Background: a hydraulic cylinder balances the weight of a robot arm. Its rod leaves through this piece, which guides the rod and closes the pressure room. Datum: front face of the cylinder head, z outward.

- Head: bore of 63 mm; six M8 threads, 16 mm deep, on an 80 mm circle.
- Oil passages of 10 mm diameter enter the bore, centred at z = −19 mm, and must stay open.
- Rod: 36 mm, ground and hard-chromed, moving at up to 0.4 m/s.
- Pressure: up to 300 bar.
- Outside: dust and water jets.
- Seals to house: rod seal 36 × 46 × 7.3 mm, wiper 36 × 44 × 4 mm, O-ring 58 × 3 mm toward the head.
- 1,500 a year.

I turn the gland from continuous-cast ductile iron. Its graphite lets the chromed rod run directly in the 36.1 mm bore, so no bush is needed.

The spigot is 14 mm long and ends just at the edge of the oil passages. Its groove, 58.4 mm across, squeezes the 3 mm O-ring to 2.3 mm. At 300 bar the ring between 63 and 36 mm is pushed out with 2,100 mm² × 30 = 63 kN. That is 10.5 kN for each of six M8 screws, or 287 MPa, which suits class 12.9. The flange under their heads is 16 mm thick and 96 mm across.

A 64 mm neck carries on to z = 38 mm. The rod seal lies at 12 to 20 mm and the wiper at 31 to 35 mm, so dirt is scraped off before it reaches the seal. The iron between them guides the rod. In front of the wiper, the neck's last 3 mm are opened to 40 mm. The plain 36.1 mm bore would lie only 0.05 mm off the rod there, so the wiped dirt would be caught and score the chrome; now it has 2 mm all round to fall away. A shoulder of 2 mm is left to hold the wiper in its 44 mm groove.

The part in build123d (millimetres):

```python
"""Gland. Here z counts from the cylinder's rear pivot; the head's front face, the brief's datum, lies at z = 383 (HEAD_TO)."""

import math
from collections import namedtuple
from build123d import *

Seat = namedtuple("Seat", "name plane d rise core fit", defaults=(0, False))
Flat = namedtuple("Flat", "name plane width height rise")
Holes = namedtuple("Holes", "name plane points d depth tap end pitch", defaults=(0, "point", 0))
Mouth = namedtuple("Mouth", "name plane d depth angle")
Groove = namedtuple("Groove", "name plane d width")
Turned = namedtuple("Turned", "outer inner grooves inner_grooves ramps inner_ramps", defaults=((),) * 5)


def polar(radius, angle):
    return (radius * math.cos(math.radians(angle)), radius * math.sin(math.radians(angle)))


def circle_of(d, count, start=0):
    return [polar(d / 2, start + 360 * k / count) for k in range(count)]


def corners(x, y, about=(0, 0)):
    return [(about[0] + i * x, about[1] + j * y) for i, j in ((1, 1), (-1, 1), (-1, -1), (1, -1))]


def oblong(width, height, radius=0, about=(0, 0)):
    return [(*p, radius) if radius else p for p in corners(width / 2, height / 2, about)]


CENTRE = [(0, 0)]
LEAD_IN = 0.5
RAMP = 20
PLAY = 0.04  # off a pilot or a sliding shaft
CARBIDE_POINT = 140
CORNER = 10  # left by the end mill in a flat
PITCH = {3: 0.5, 4: 0.7, 5: 0.8, 6: 1, 8: 1.25, 10: 1.5, 12: 1.75, 16: 2, 20: 2.5, 24: 3}
ROD = 36
HEAD_TO = 383
GLAND_BORE = 63
GLAND_FROM = HEAD_TO - 14
GLAND_FACE = HEAD_TO + 16
GLAND_TO = HEAD_TO + 38
GLAND_RING, ROD_SEAL, ROD_WIPER = (58.4, 372, 376), (46, 395, 403), (44, 414, 418)  # grooves
# In front of the wiper the bore is wider, so that the wiped dirt falls away
GLAND = Turned([(GLAND_BORE - PLAY, GLAND_FROM, HEAD_TO), (96, HEAD_TO, GLAND_FACE), (64, GLAND_FACE, GLAND_TO)], [(ROD + 0.1, GLAND_FROM, ROD_WIPER[2]), (ROD + 4, ROD_WIPER[2], GLAND_TO)], [GLAND_RING], [ROD_SEAL, ROD_WIPER])
GLAND_TAPS = Holes("gland screws", Plane.XY.offset(HEAD_TO), circle_of(80, 6, 30), 8, 20, 16)
GLAND_HOLES = Holes("gland screws", Plane.XY.offset(GLAND_FACE), GLAND_TAPS.points, 9, GLAND_FACE - HEAD_TO + 1)
CUT = Mode.SUBTRACT


def outline(plane, points):
    """A sketch of a polygon; a third number rounds that corner."""
    with BuildSketch(plane) as sketch:
        Polygon(*[p[:2] for p in points], align=None)
        for radius in sorted({p[2] for p in points if len(p) > 2}):
            sharp = {(vertex.X, vertex.Y): vertex for vertex in sketch.vertices()}
            fillet([sharp[min(sharp, key=lambda at: math.dist(at, p[:2]))] for p in points if len(p) > 2 and p[2] == radius], radius)
    return sketch.sketch


def slab(plane, points, height, mode=Mode.ADD, taper=0, edge=0):
    """An extruded outline; edge rounds both its rims."""
    solid = extrude(outline(plane, points), height, dir=plane.z_dir, taper=taper, mode=Mode.PRIVATE)
    if edge:
        solid = solid.solid().fillet(edge, [e for face in solid.faces().filter_by(plane) for e in face.edges()])
    add(solid, mode=mode)
    return solid


def spun(plane, points, mode=Mode.ADD):
    """An outline (radius, height) revolved about the plane's normal."""
    return revolve(outline(Plane(plane.origin, plane.x_dir, -plane.y_dir), points), Axis(plane.origin, plane.z_dir), mode=mode)


def disc(d, start, end, mode=Mode.ADD, plane=Plane.XY, bore=0, points=CENTRE):
    with BuildSketch(plane.offset(start)) as sketch:
        with Locations(*points):
            Circle(d / 2)
            if bore:
                Circle(bore / 2, mode=CUT)
    extrude(sketch.sketch, end - start, dir=plane.z_dir, mode=mode)


def pitch_of(holes):
    return holes.pitch or PITCH[holes.d]


def drill_of(holes):
    return round(holes.d - pitch_of(holes) + 0.01, 1) if holes.tap else holes.d


def cutters(feature, drill_point):
    """What a seat, flat, groove, mouth or set of holes takes away."""
    if isinstance(feature, Flat):
        return [slab(feature.plane, oblong(feature.width, feature.height, CORNER), feature.rise, Mode.PRIVATE)]
    r = feature.d / 2
    if isinstance(feature, Seat):
        lead, left = LEAD_IN * feature.fit, max(feature.core / 2 - 2 * CORNER, 0)
        mouth = [(r, feature.rise - lead), (r + lead, feature.rise)] if lead else [(r, feature.rise)]
        return [spun(feature.plane, [(left, 0), (r, 0), *mouth, (left, feature.rise)], Mode.PRIVATE)]
    if isinstance(feature, Groove):
        return [spun(feature.plane, [(0, 0), (r, 0), (r, feature.width), (0, feature.width)], Mode.PRIVATE)]
    if isinstance(feature, Mouth):
        return [spun(feature.plane, [(0, 0), (r + feature.depth * math.tan(math.radians(feature.angle)), 0), (r, -feature.depth), (0, -feature.depth)], Mode.PRIVATE)]
    core = drill_of(feature) / 2
    point = core / math.tan(math.radians(drill_point / 2)) * (feature.end == "point")
    thread = [(r, -feature.tap), (core, -feature.tap)] if feature.tap else []
    hole = spun(Plane.XY, [(0, 0), (r, 0), *thread, (core, -feature.depth), (0, -feature.depth - point)], Mode.PRIVATE)
    return [place * hole for place in places(feature)]


def machine(*features, drill_point=CARBIDE_POINT):
    """Mills the seats, flats, grooves and mouths, and then drills the holes."""
    for drilling in (False, True):
        tools = [tool for feature in features if isinstance(feature, Holes) == drilling for tool in cutters(feature, drill_point)]
        if tools:
            add(tools, mode=CUT)


def places(holes, lift=0):
    return [holes.plane.location * Pos(x, y, lift) for x, y in holes.points]


def contour(steps, inside=False, bevel=LEAD_IN, ramps=()):
    """(radius, z) along the steps, with a lead-in on every edge that stands out; bevel is that of the last."""
    points, way, ramps = [], -1 if inside else 1, dict(ramps)
    for k, (d, start, end) in enumerate(steps):
        for z, sense, size in ((start, 1, LEAD_IN), (end, -1, bevel if k == len(steps) - 1 else LEAD_IN)):
            proud = way * (d - steps[k - sense][0]) / 2 if 0 <= k - sense < len(steps) else math.inf
            if z in ramps and proud > 0:
                points += [(d / 2 - way * min(proud, ramps[z] * math.tan(math.radians(RAMP))), z), (d / 2, z + sense * ramps[z])][::sense]
            else:
                points += [(d / 2 - way * size, z), (d / 2, z + sense * size)][::sense] if proud > 2 * LEAD_IN else [(d / 2, z)]
    return points[:1] + [b for a, b in zip(points, points[1:]) if math.dist(a, b) > 1e-6]


def turn(piece, bevel=LEAD_IN):
    """Revolves a turned piece about Z, bores it and cuts its grooves."""
    start, end = piece.outer[0][1], piece.outer[-1][2]
    spun(Plane.XY, [(0, start), *contour(piece.outer, False, bevel, piece.ramps), (0, end)])
    if piece.inner:
        d, _, floor = piece.inner[-1]
        wall = contour(piece.inner, True, ramps=piece.inner_ramps)
        spun(Plane.XY, [(0, start), *(wall if floor == end else [*wall[:-2], (d / 2, floor)]), (0, floor)], CUT)
    for d, start, end in piece.grooves:
        disc(2 * d, start, end, CUT, bore=d)
    for d, start, end in piece.inner_grooves:
        disc(d, start, end, CUT)


def turned(piece, *features, bevel=LEAD_IN):
    with BuildPart() as part:
        turn(piece, bevel)
        machine(*features)
    return part.part


result = turned(GLAND, GLAND_HOLES)
```
